A safety scanner sits on the right front corner of a driverless truck's base plate. This part keeps knocks off its housing.
- Datum: the scanner's axis on top of the base plate; x outward, y to the rear.
- Scanner housing: to x = 33, y = -31 to 31, 52 high. Its optics begin above that and must see freely.
- Two rows of status lamps face outward, 18 and 34 above the plate at y = 4, and must stay visible.
- The steel base plate ends at x = 41. Its front edge runs at 19° to the cross direction, and the corner between is rounded 42.
- A kick strip along the front ends at x = -50, y = -85; carry its line on.
- Load: bumps from pallets and hand trucks at walking pace. 300 a year.

The shield may be no higher than the scanner's housing, so it is a strip 52 mm high that ends where the optics begin. It is 3 mm S235, laser-cut and bent, and welded to the base plate so that the plate takes the blows.

In plan it starts 3 mm from the end of the kick strip and follows the same slant. It then turns in two bends to a side face at x = 38. That leaves 2 mm between its inner face and the housing, and 3 mm of base plate outside for the weld. Two gentle bends follow the plate's rounded corner better than one sharp one.

Two slots, 40 x 6 mm, let the lamp rows show through the side face. They are cut in the flat blank with the outline.

The model, in build123d:

```python
"""Right shield. Drawn in the truck's coordinates: x = 0 on its centreline, outward is -x here, y to the rear, z = 0 on top of the base plate. The scanner's axis is at x = -376, y = -222."""

from build123d import *

def grid(dx, dy, about=(0, 0)):
    """The corners of a rectangle; two points if one side is nought."""
    return [(about[0] + i * dx / 2, about[1] + j * dy / 2) for i in (SIDES if dx else (0,)) for j in (SIDES if dy else (0,))]


SIDES = (1, -1)
KICK_Y = -372
KICK_FLAT = 140
KICK_END = (326, -307)
KICK_T = 3
SHIELD_X, SHIELD_REAR, SHIELD_H = 414, -182, 52
SCANNER_Y = -222
Y = Vector(0, 1, 0)
Z = Vector(0, 0, 1)


def outline(corners, plane=Plane.XY):
    """A sketch through corners (u, v) or (u, v, fillet radius)."""
    with BuildSketch(plane) as sketch:
        with BuildLine():
            Polyline([c[:2] for c in corners], close=True)
        make_face()
        for c in corners:
            if len(c) > 2 and c[2]:
                fillet(sketch.vertices().sort_by_distance((c[0], c[1], 0))[0], c[2])
    face = sketch.sketch.face()
    return face if face.normal_at().dot(plane.z_dir) > 0 else -face


def folded(path, thickness, radius, plane=Plane.XY):
    """The section of a bent sheet: one face follows path, and the metal lies to its left."""
    points = [Vector(*p) for p in path]
    ways = [(b - a).normalized() for a, b in zip(points, points[1:])]
    near, far = [], []
    for p, before, after in zip(points, [ways[0], *ways], [*ways, ways[-1]]):
        turn = before.cross(after).Z
        q = p + Z.cross(before + after) * (thickness / (1 + before.dot(after)))
        radii = (0, 0) if abs(turn) < 1e-6 else (radius + thickness, radius) if turn > 0 else (radius, radius + thickness)
        near.append((p.X, p.Y, radii[0]))
        far.append((q.X, q.Y, radii[1]))
    return outline(near + far[::-1], plane)


KICK_WAY = (Vector(*KICK_END) - Vector(KICK_FLAT, KICK_Y)).normalized()
side = -1

start = Vector(*KICK_END) + KICK_WAY * 3
corner = start + KICK_WAY * ((SHIELD_X - start.X) / KICK_WAY.X)
path = [(side * p.X, p.Y) for p in (start, corner - KICK_WAY * 24, corner + Y * 24, Vector(SHIELD_X, SHIELD_REAR))][::side]
with BuildPart() as shield:
    extrude(folded(path, KICK_T, KICK_T), SHIELD_H)
    with BuildSketch(Plane.YZ.offset(side * SHIELD_X)), Locations(*grid(0, 16, (SCANNER_Y + 4, SHIELD_H / 2))):  # the scanner's lamps show through
        SlotOverall(40, 6)
    extrude(amount=5, both=True, mode=Mode.SUBTRACT)

result = shield.part
```
